A drone's sprung tail leg is 43 mm wide, with a flat root 54 mm long, and is screwed up against this part, which passes the landing load to two plywood bulkheads; 60 are needed a year. From the middle of the leg's upper face, the bulkheads' faces lie 36.5 mm ahead and 127.5 mm behind, four M5 screws come up at ±12 mm across, 17 mm ahead and 11 mm behind, into a separate threaded plate, a radio hangs 134 mm above, and a beacon with an 8 mm body points down 77 mm behind, its flange at 17 mm height. The drone's belly skin passes under the part: its inner face lies about 3 mm up at the front bulkhead, 12 mm at the root's rear edge and 37 mm at the rear bulkhead, and it is cut out 49 x 57 mm round the leg's root and 13 mm round the beacon. In a hard touchdown the leg pushes up with 743 N and tips about its root's rear edge with 229 N m, at temperatures down to -20 °C.

The tipping moment matters most. It pulls about 2.3 kN on each front screw and presses some 7 kN up at the leg's rear edge. I make a deep open trough that spans both bulkheads, 46 mm wide with 3.5 mm side walls. It is deepest, 104 mm, over that rear edge. There a solid rib, 12 mm thick and 40 mm high, crosses the trough and leads the push into the walls. The floor under the threaded plate is 13 mm thick.

The rear bulkhead holds back 1,680 N. Just behind the rib this bends the trough with 138 N m; the two walls alone offer 8,300 mm³, so about 17 MPa, against 48 for PA12. The rear end face is 46 x 40 mm, which puts 0.9 MPa on its bond.

The beacon gets a 12 mm boss with an 8.2 mm bore. Printing suits the closed ends, rib and boss, and the open top lets the powder out.

The part in CadQuery (millimetres):

```python
"""Keel block. A trough between the last two bulkheads, with the tail leg's pad and the beacon's seat."""

import cadquery as cq

FAR = 3000
BOND = 0.15  # bond line between either end of the block and its bulkhead
PLY = 3
SEAT = 0.2  # a bonded seat in plywood or a printed piece is this much wider
DECK_Z = 350
POWER_DECK_Z = 314
BULKHEADS = [(-380, [(66, 262, 402, 28)]),
             (-102, [(78, 245, 314, 20), (72, DECK_Z, 404, 2)]),
             (135, [(84, 208, POWER_DECK_Z, 36), (68, DECK_Z, 402, 2)]),
             (275, [(78, 100, POWER_DECK_Z, 12), (100, 100, 217, 2), (68, DECK_Z, 402, 2)]),
             (430, [(76, 255, POWER_DECK_Z, 28), (68, DECK_Z, 392, 2)]),
             (597, [(55, 295, 335, 18), (44, DECK_Z, 368, 2)])]
LEG_HOLE = 5.4
KEEL_Y, KEEL_Z, KEEL_FLAT, KEEL_FLOOR = 468, 196, 27, 13
KEEL_W, KEEL_WALL, KEEL_CREST = 46, 3.5, 104  # the trough is deepest over the pad's rear edge
KEEL_RIB_Y, KEEL_RIB_Z, KEEL_RAMP = (19, 31), 40, (45, 22)  # a solid rib across the trough backs that edge; y and z of its ramp's foot
KEEL_SCREWS = [(x, y) for x in (-12, 12) for y in (-17, 11)]
BEACON_Y, BEACON_Z = 545, 213

BULKHEAD_Y = [y for y, _ in BULKHEADS]

front, rear = BULKHEAD_Y[4] + PLY / 2 + BOND - KEEL_Y, BULKHEAD_Y[5] - PLY / 2 - BOND - KEEL_Y
y, z = BEACON_Y - KEEL_Y, BEACON_Z - KEEL_Z

keel = (
    cq.Workplane("YZ")
    .polyline([(front, 7), (-KEEL_FLAT, 7), (-KEEL_FLAT, 0), (KEEL_FLAT, 0), (KEEL_FLAT, 14), (rear, 40), (rear, 80),
               (KEEL_FLAT + 15, KEEL_CREST), (KEEL_FLAT - 10, KEEL_CREST), (front, 59)])
    .close()
    .extrude(KEEL_W / 2, both=True)
)
trough = (
    cq.Workplane("YZ")
    .polyline([(front + 2, KEEL_FLOOR), (KEEL_RIB_Y[0], KEEL_FLOOR), *((at, KEEL_RIB_Z) for at in KEEL_RIB_Y), KEEL_RAMP,
               (rear - 2, 42), (rear - 2, FAR), (front + 2, FAR)])
    .close()
    .extrude(KEEL_W / 2 - KEEL_WALL, both=True)
)
beacon = cq.Workplane("XY", origin=(0, y, z))
screws = cq.Workplane("XY").pushPoints(KEEL_SCREWS).circle(LEG_HOLE / 2).extrude(KEEL_FLOOR)

result = (
    keel.cut(trough)
    .union(beacon.circle(12 / 2).extrude(14))
    .cut(beacon.circle((8 + SEAT) / 2).extrude(24))
    .cut(screws)
)
```
